Inside a magnetic crawler wheel, a row of three magnets hangs from an aluminium cradle. This part goes between them and closes the magnetic circuit behind the row.

- Magnets: together 38 mm wide and 61.9 mm long, with flat backs. Each has an M4 clearance hole on the row's centre line, at 0 and 21 mm either side.
- Cradle: a flat face 26 x 56 mm, with M4 threads at the same three places.
- Room between cradle and magnets: 7 mm at most.
- Load: the row pulls 300 N away from the cradle.
- The wheel is sealed, but condensation can form in it.
- Needed: 20 a year.

The part has to carry flux, so it is mild steel, S235; aluminium or austenitic stainless would leave the row without a back. A flat outline suits laser cutting, and the three holes are then drilled on a jig so that they line up with the cradle's threads.

It measures 36 x 62 mm. That backs the full length of the row and stays 1 mm inside the magnets along both long sides. Plate of 6.35 mm fits the 7 mm of room.

The holes are 4.5 mm, at 0 and 21 mm either side, so one M4 screw at each place clamps magnet, iron and cradle together. Each screw carries about 100 N of the pull. The corners have a 2 mm radius. Zinc plating keeps condensation from rusting the steel.

The model, in OpenSCAD:

```openscad
// Back iron.

$fn = 96;

iron_t = 6.35;
iron_w = 36;
iron_l = 62;
corner_r = 2;
magnet_pitch = 21;
clear_m4 = 4.5;
eps = 0.01;

difference() {
    linear_extrude(iron_t)
        offset(r = corner_r)
            square([iron_w - 2 * corner_r, iron_l - 2 * corner_r], center = true);

    for (k = [-1, 0, 1])
        translate([0, k * magnet_pitch, -eps])
            cylinder(d = clear_m4, h = iron_t + 2 * eps);
}
```
